- A status light for the front of a rack unit, seen from across an aisle.
- It is soldered to a 1.6 mm circuit board that stands parallel to the front panel. The board's front face is 3.5 mm behind the panel's back.
- The panel is 3 mm thick and has a 5.5 mm hole for each light, less 0.07 mm of paint all round.
- The board has two 0.9 mm holes for it, 2.54 mm apart, centred on the light's axis.
- Drive: about 7 mA from a 5 V rail through the board.
- Room air up to 40 °C, no vibration to speak of.
- Quantity: 10,000 a year.

From the board to the panel's front is 3.5 + 3 = 6.5 mm, and the light should stand a little proud so that it shows from the side. A standard 5 mm LED, 8.6 mm tall, does this without a light guide: its tip stands 2.1 mm out. It is bought.

The straight part of the lens ends 6.1 mm above the board, 0.4 mm inside the panel's face, so only the dome shows. In the painted hole the lens has about 0.18 mm of room on each side.

The 5.8 mm flange is 1 mm thick and sits flat on the board, which sets the height and squares the lens to the hole. It ends 2.5 mm behind the panel, so it doesn't touch. The 0.5 mm square legs fit the 0.9 mm holes at 2.54 mm pitch. Cut to 4 mm, they leave 2.4 mm behind the board for solder.

The part in FreeCAD (millimetres):

```python
"""LED."""

import FreeCAD as App
import Part
from FreeCAD import Vector

LED_D, LED_H = 5, 8.6
LED_FLANGE = (5.8, 1)
LED_LEG = (0.5, 0.5, 4)
LED_PITCH = 2.54

flange = Part.makeCylinder(LED_FLANGE[0] / 2, LED_FLANGE[1])
body = Part.makeCylinder(LED_D / 2, LED_H - LED_D / 2)
dome = Part.makeSphere(LED_D / 2, Vector(0, 0, LED_H - LED_D / 2), Vector(0, 0, 1), 0, 90, 360)
legs = [
    Part.makeBox(*LED_LEG, Vector(x - LED_LEG[0] / 2, -LED_LEG[1] / 2, -LED_LEG[2]))
    for x in (-LED_PITCH / 2, LED_PITCH / 2)
]

result = flange.multiFuse([body, dome] + legs).removeSplitter()
Part.show(result)
```
